At the top end of a robot's wheel line, the last axle turns a travel wheel and also drives a guide wheel through a mitre gear. All positions are mm from the travel wheel's middle, positive toward the mitre gear.

- Coupling: up to -81.5, bore 20.05, key 6 x 20 centred at -92.5. The incoming shaft ends at -108.
- Self-aligning bearing unit: -78 to -57, bore 20.
- Wheel: -40 to 40, bore 20, key 6 x 20 centred at 20. It is two halves clamped on the axle, which keeps it from sliding.
- Bearing 6004: 51 to 63, inner ring turning. It must be held on the axle both ways.
- Mitre gear: back face at 66, 19 long, bore 12, key 4 x 12 centred at 75.5. The back face sets the mesh.
- Torque in normal work: 14 N m in, of which 6 N m go on to the mitre gear.
- Torque in a jam: up to 48 N m, the drive's peak, can go on to the mitre gear, as the guide wheel is then pressed on too hard to slip.
- Rain and dust; 400 a year.

The mitre gear's 12 mm bore makes the weakest section. With the keyway cut 2.5 deep, about 9.5 mm is left, and 6 N m gives 36 MPa of shear. Stainless 303 is ample for that and needs no coating, but it fails in a jam: 48 N m gives 285 MPa, and 303 yields in shear at about 140. So the axle is made of stainless 17-4PH in condition H1025, which needs no coating either and yields at 1000 MPa; shear and the bending from the gear's teeth come to about 730 together.

The gear's keyway is 16 long, from 67.5 to 83.5, as a jam puts 8 kN on the key. On the straight flank in the gear that is about 440 MPa; a key 12 long would get 670 and be crushed. The gear's designer is therefore asked for a key 4 x 16 in place of the 4 x 12. The gear's own keyway runs right through and takes it.

The axle steps down toward the gear. A 25 mm collar from 40 to 51 stops the wheel on one side and the bearing on the other; a circlip at 63 holds the bearing's far face. The shoulder at 66, from 20 down to 12, is the gear's seat, so the mesh depends on one turned face and not on a shim. A second circlip at 85 keeps the gear on.

From the coupling to the collar the axle is 19.98, and bearing unit and coupling slide on from that end. The seats under bearing and gear are 20.01 and 12.01, for tight fits. It is turned on centres and ground, 193 long, from bar that is already in condition H1025, so no heat treatment follows to move the seats.

CAD program (CadQuery, mm):

```python
"""Upper axle, of stainless 17-4PH in condition H1025."""

import math
import cadquery as cq

MODULE_L = 2278
SEAM = 20  # between the two rows of modules
TABLE = 2 * MODULE_L + SEAM
MID = TABLE / 2
B6004_WIDTH = 12
CIRCLIP = {20: (19, 1.3), 12: (11.5, 1.1)}  # groove, slot; DIN 471
KEY = {20: (6, 20, 3.5), 12: (4, 16, 2.5)}  # width, length, in_shaft; DIN 6885 A, by shaft; a jam would crush a 4 x 12
SEAT_20, SEAT_12 = 20.01, 12.01  # k6, under inner rings that turn, and under keyed hubs
SLIDE_20 = 19.98  # h7, where a wheel, flange unit or sleeve grips
LEAD = 0.5  # lead-in chamfer
TAIL = 3  # shaft beyond a circlip's face
CENTRE_D = 4  # centre holes, 60 degrees
STATION_PITCH, HANGER_W = 2250, 112
STATIONS = [MID + k * STATION_PITCH for k in (-1, 0, 1)]
RAIL_L = 2 * STATION_PITCH + HANGER_W
RAIL_END = MID + RAIL_L / 2
WHEEL_W = 80
HANGER_T = 5
BEARING_IN = HANGER_W / 2 - HANGER_T  # from a wheel's middle
BEARING_OUT = BEARING_IN + B6004_WIDTH
COLLAR_D = 25
AXLE_END, AXLE_KEY, WHEEL_KEY = 105, 92.5, 20
PLATE_T = 10
END_FACE = RAIL_END + PLATE_T  # the end plate's outer face
MITRE_L = 19
HUB_FACE = WHEEL_W / 2
MITRE_BACK = END_FACE - STATIONS[2]
MITRE_END = MITRE_BACK + MITRE_L + TAIL
CENTRE_DEPTH = CENTRE_D / 2 / math.tan(math.radians(30))

# half section (radius, z), with the lead-ins and centre holes
profile = [
    (0, -AXLE_END + CENTRE_DEPTH),
    (CENTRE_D / 2, -AXLE_END),
    (SLIDE_20 / 2 - LEAD, -AXLE_END),
    (SLIDE_20 / 2, -AXLE_END + LEAD),
    (SLIDE_20 / 2, HUB_FACE),
    (COLLAR_D / 2 - LEAD, HUB_FACE),
    (COLLAR_D / 2, HUB_FACE + LEAD),
    (COLLAR_D / 2, BEARING_IN - LEAD),
    (COLLAR_D / 2 - LEAD, BEARING_IN),
    (SEAT_20 / 2, BEARING_IN),
    (SEAT_20 / 2, MITRE_BACK - LEAD),
    (SEAT_20 / 2 - LEAD, MITRE_BACK),
    (SEAT_12 / 2, MITRE_BACK),
    (SEAT_12 / 2, MITRE_END - LEAD),
    (SEAT_12 / 2 - LEAD, MITRE_END),
    (CENTRE_D / 2, MITRE_END),
    (0, MITRE_END - CENTRE_DEPTH),
]
axle = cq.Workplane("YZ").polyline(profile).close().revolve(360, (0, 0), (0, 1))

# circlip grooves
for size, face in [(20, BEARING_OUT), (12, MITRE_BACK + MITRE_L)]:
    groove, slot = CIRCLIP[size]
    ring = (
        cq.Workplane("XY", origin=(0, 0, face))
        .circle((size + 1) / 2)
        .circle(groove / 2)
        .extrude(slot)
    )
    axle = axle.cut(ring)

# keyways
for size, middle in [(20, -AXLE_KEY), (20, WHEEL_KEY), (12, MITRE_BACK + MITRE_L / 2)]:
    width, length, in_shaft = KEY[size]
    floor = cq.Plane(origin=(size / 2 - in_shaft, 0, middle), xDir=(0, 0, 1), normal=(1, 0, 0))
    keyway = cq.Workplane(floor).slot2D(length, width).extrude(width)
    axle = axle.cut(keyway)

result = axle
```
